- One of two upright walls, front and rear, of the head that carries a log grapple's two jaws.
- Datum: midway between the jaw pivots, which are 240 mm to either side.
- Each pivot runs in a round boss, 60 mm across, which passes through the wall.
- The top plate is 12 mm thick, with its upper face 240 mm up. It is flat to 87 mm from the middle, then bends down by 46° with a 20 mm inside radius and runs on for 62 mm.
- A 6 mm plate closes the bottom, from 46 to 40 mm below the datum and 140 mm to either side. Logs press against it.
- Load on each pivot: 35 kN outward and 5.5 kN down.
- Outdoors, with scraping bark.
- 300 needed yearly.

The jaws try to pull their pivots apart, so the wall is mainly a tie between two eyes. One flat S355 plate, 10 mm thick, does this without a joint, and laser cutting gives outline and holes together.

In the middle it is 280 mm deep. The 35 kN pull runs 94 mm below the section's centre, which gives 12.5 MPa of tension and 25 MPa of bending. At a pivot, 39 mm of plate remain beside the hole, 31 mm above it and 8 mm below. The pull runs 46 mm below the middle of the upper strip and 34 mm above that of the lower one, which so takes 20 of the 35 kN: about 250 MPa without the boss's help, against a yield of 355 MPa. The welded boss relieves it.

The ears have a 38 mm radius, and the holes are 60.4 mm wide, so that the bosses slip in before welding.

The upper edge follows the middle of the top plate's thickness, with a 26 mm radius at its bends. Half of that plate's edge is left bare for the weld. The lower edge is flush with the bottom plate.

The model, in build123d:

```python
"""Head face. The origin lies midway between the jaw pivots."""

import math
from build123d import *

BOSS_D = 60
WELD_PLAY = 0.4
PIVOT_X, PIVOT_DROP = 240, 240  # from the middle of the top plate's upper face
HEAD_T = 10
HEAD_EAR = 38
HEAD_LOW = -46
HEAD_TOP_X = 97
HEAD_KNEE = (143, 186)
HEAD_KEEL = 147
TOP_T = 12
TOP_R = 20


def polar(length, angle):
    return Vector(length * math.cos(math.radians(angle)), length * math.sin(math.radians(angle)))


def plate(outline, thick, holes=()):
    """Flat plate with round holes (centre, diameter)."""
    with BuildPart() as part:
        extrude(outline, amount=thick, dir=(0, 0, 1))
        for centre, d in holes:
            with Locations(centre):
                Hole(d / 2)
    return part.part


top = PIVOT_DROP - TOP_T / 2
with BuildSketch() as outline:
    with BuildLine():
        for side in (-1, 1):
            ear = [Vector(side * (PIVOT_X + p.X), p.Y) for p in (polar(HEAD_EAR, a) for a in (38, -25, -85))]
            Polyline((0, top), (side * HEAD_TOP_X, top), (side * HEAD_KNEE[0], HEAD_KNEE[1]), ear[0])
            ThreePointArc(*ear)
            Polyline(ear[2], (side * HEAD_KEEL, HEAD_LOW), (0, HEAD_LOW))
    make_face()
    fillet([v for v in outline.vertices() if abs(abs(v.X) - HEAD_TOP_X) < 0.01], TOP_R + TOP_T / 2)

result = plate(outline.sketch, HEAD_T, [((side * PIVOT_X, 0), BOSS_D + WELD_PLAY) for side in (-1, 1)])
```
